- Keeps half a litre of spilt drink, and small goods, inside a robot's compartment while the robot stands level. Boxes of up to 10 kg are pushed in and pulled out over it.
- It sits across the mouth of a moulded ABS tray with 3 mm walls. Inside, the tray is 320 wide at the mouth and 363 deep, with 15 mm corner radii, and its sides draw in by 1° each. Floor and sides may be recessed by 1 mm to seat it.
- The front frame's opening starts 9 above the tray's floor.
- The joint must be watertight and stand wet wiping.
- 4,000 a year.

Half a litre over this floor stands about 5 mm deep. I set the crest at 10, which holds about a litre on the level and comes 1 mm above the frame's lower edge.

The inner face slopes at 25°, so a box climbs out instead of catching. At full weight that takes 98 × tan 25° = 46 N plus friction. The crest lies 3 mm behind the mouth, with a short bevel in front.

It is moulded in ABS, like the tray, so solvent welds the two into one watertight piece. As part of the tray it would trap the mould's core.

The section is an upturned V with walls about 2.2 thick, open below, because a solid wedge would sink as it cools. The foot and the ends go 1 mm into the tray's recess, which places the sill while the solvent sets. The ends follow the tray's rounded corners.

CAD program (CadQuery, mm):

```python
"""Bay sill. Solvent-welded into a liner: spills and small goods stay behind it, and a box slides up over it."""

import math
import cadquery as cq

DRAFT = 1
BAY_W = 320
BAY_H = 256
BAY_R = 15
LINER_Y = (-171, 195)
LINER_T = 3
LINER_DROP, RAMP_H, RAMP_ANGLE, RAMP_CREST_Y, RAMP_T, RAMP_SINK = 12, 10, 25, 3, 2.2, 1  # the liner is a tray behind its sill


def slope(degrees):
    return math.tan(math.radians(degrees))


def liner_body(inset=0):
    """A tub about the middle of its mouth's lower edge. Its floor is level, so its roof has the draft of both."""
    depth, width, height = LINER_Y[1] - LINER_Y[0] - inset, BAY_W + 2 * (LINER_T - inset), BAY_H + LINER_DROP + LINER_T - 2 * inset
    sections = []
    for y in (0, depth):
        less = 2 * y * slope(DRAFT)
        outline = cq.Sketch().rect(width - less, height - less).vertices().fillet(BAY_R + LINER_T - inset).reset()
        sections.append(outline.moved(cq.Location((0, inset + (height - less) / 2, -y))))
    return cq.Workplane("XZ").placeSketch(*sections).loft(ruled=True)


foot, crest = LINER_T - RAMP_SINK, LINER_T + RAMP_H
toe = RAMP_CREST_Y + RAMP_H / slope(RAMP_ANGLE)
hollow_crest = crest - RAMP_T / math.cos(math.radians(RAMP_ANGLE))
hollow_toe = RAMP_CREST_Y + (hollow_crest - foot) / slope(RAMP_ANGLE)

section = [
    (0, foot),
    (RAMP_T, foot),
    (RAMP_CREST_Y, hollow_crest),
    (hollow_toe, foot),
    (toe, foot),
    (toe, LINER_T),
    (RAMP_CREST_Y, crest),
    (0.2, crest - 2),
]

sill = (
    cq.Workplane("YZ")
    .polyline(section)
    .close()
    .extrude(BAY_W, both=True)
    .intersect(liner_body(foot))
)

result = sill
```
